An emergency stop button has to sit behind the screen housing of a serving robot, hidden from the front but free for a hand, on a yellow ground. Seen from the foot of the housing's flat back at mid-width, there are 3.4 mm screw holes in its 2.5 mm wall at x ±26, 40 and 80 mm up, and a 6 mm lead hole at x -8, 37 mm up; the housing ends 129 mm up, a tray rim lies below 30 mm, and a bracket leaves an opening 68 mm wide. The bought button needs a 22.3 mm hole with a 3.2 mm key notch, 24.1 mm over both, has a 40 mm head rising 39 mm, and reaches 47 mm behind its panel's face; its terminals are wired before mounting and must be covered afterwards. It is struck with 50 N. Make 200 a year.

The button's depth sets the size. I put its seat 83 mm up and 37 mm out, tilted 20 degrees to the rear towards the hand. The contact block then ends about 1 mm above the pod's floor, the head stays below the top of the housing, and its edge keeps about 25 mm from the wall for fingers.

The body is a rounded shell of 32 mm radius with 3 mm walls. It is open towards the housing, which closes it, and open underneath, so that nut, block and terminal screws can be reached. A groove just above the lower edge then takes a 2 mm floor plate, slid in from the housing's side.

Four bosses take 2.9 mm tapping screws from inside the housing, so none shows. A blow of 50 N along the button's axis loads the upper pair with only about 17 N. Groove, tilt and bosses in one small piece suit nylon powder printing, painted yellow.

The part in OpenSCAD (millimetres):

```openscad
// Stop pod. From the foot of the housing's back: y to the rear, z up. The housing closes its open side, and keeps its floor in.

$fn = 96;

TOP_Z = 856;
HEAD_TOP = 985;
HEAD_H = HEAD_TOP - TOP_Z;
// for 2.9 tapping screws
BOSS_D = 8;
PILOT_D = 2.3;
PILOT_DEEP = 8.3;
POD_R = 32;
POD_WALL = 3;
POD_EDGE = 4;
POD_FOOT = 31;
// ISO 13850: the head stands free, 980 above the floor
STOP_OUT = 37;
STOP_UP = 83;
STOP_TILT = 20;
STOP_HOLE = 22.3;
// IEC 60947-5-1: the notch that takes the twist of the release
STOP_KEY_W = 3.2;
STOP_KEY_OVER = 24.1;
// the pod is open underneath until the contact block is wired; its floor then slides into a groove
POD_FLOOR_T = 2;
POD_LEDGE = 1.2;
POD_FLOOR_PLAY = 0.3;
POD_SCREWS = [for (x = [-26, 26], up = [40, 80]) [x, up]];
POD_BOSS_L = 12;
eps = 0.01;

module stop_seat() {
    translate([0, STOP_OUT, STOP_UP]) rotate([-STOP_TILT, 0, 0]) children();
}

module pod_form(wall = 0) {
    r = POD_R - wall;
    edge = POD_EDGE - wall;
    intersection() {
        stop_seat()
            translate([0, 0, -wall - STOP_UP])
                hull()
                    for (y = [-2 * POD_R, 0])
                        translate([0, y, 0])
                            rotate_extrude()
                                hull() {
                                    square([r, STOP_UP - edge]);
                                    square([r - edge, STOP_UP]);
                                    translate([r - edge, STOP_UP - edge]) circle(edge);
                                }
        translate([-2 * POD_R, -wall, POD_FOOT - wall])
            cube([4 * POD_R, 4 * POD_R, HEAD_H]);
    }
}

module pod_floor_outline(play = 0) {
    r = POD_R - POD_WALL + POD_LEDGE + play;
    z = POD_FOOT + POD_LEDGE + POD_FLOOR_T / 2;
    back = STOP_OUT - (STOP_UP - z) * tan(STOP_TILT)
        + (POD_R - POD_WALL) / cos(STOP_TILT) + POD_LEDGE + play;
    hull()
        for (y = [back - 3 * r, back - r])
            translate([0, y]) circle(r);
}

module at_screws() {
    for (s = POD_SCREWS)
        translate([s[0], 0, s[1]]) rotate([-90, 0, 0]) children();
}

difference() {
    union() {
        difference() {
            pod_form();
            pod_form(POD_WALL);
            translate([0, 0, POD_FOOT + POD_LEDGE])
                linear_extrude(POD_FLOOR_T + POD_FLOOR_PLAY)
                    pod_floor_outline(POD_FLOOR_PLAY);
            stop_seat() {
                cylinder(h = 4 * POD_WALL, d = STOP_HOLE, center = true);
                translate([-STOP_KEY_W / 2, 0, -2 * POD_WALL])
                    cube([STOP_KEY_W, STOP_KEY_OVER - STOP_HOLE / 2, 4 * POD_WALL]);
            }
        }
        at_screws() cylinder(h = POD_BOSS_L, d = BOSS_D);
    }
    at_screws()
        translate([0, 0, -eps]) cylinder(h = PILOT_DEEP + eps, d = PILOT_D);
}
```
